A network card has to show its approval marks on the underside, where they are read with the card in the hand.

- Printed block: 30 x 15 mm, black on a light ground.
- Surface: smooth, flat polycarbonate film, with a free area of 40 x 22 mm.
- A metal tray passes 0.5 mm below the film as the card slides in, so the label must not touch it.
- Thumbs rub over it whenever the card is handled.
- Air around it reaches about 70 °C.
- One per card, 200,000 a year.

Paper would scuff under thumbs, so I use white polyester (PET) with adhesive on the back, die cut from a roll. It holds its size at 70 °C.

The label is 35 x 19.2 mm. That leaves a border of 2.5 mm at the ends and 2.1 mm above and below the print, and still fits the free area with room for hand placing.

It is 0.08 mm thick, which keeps 0.42 mm between it and the tray. The corners have a 2 mm radius, because a sharp corner is the first place where a thumb lifts a label.

The model, in CadQuery:

```python
"""Approval label."""

import cadquery as cq

LABEL_T = 0.08
APPROVAL_LABEL = (35, 19.2, 2)


def make_label(width, height, corner):
    return (
        cq.Workplane("XY")
        .rect(width, height)
        .extrude(LABEL_T)
        .edges("|Z")
        .fillet(corner)
    )


result = make_label(*APPROVAL_LABEL)
```
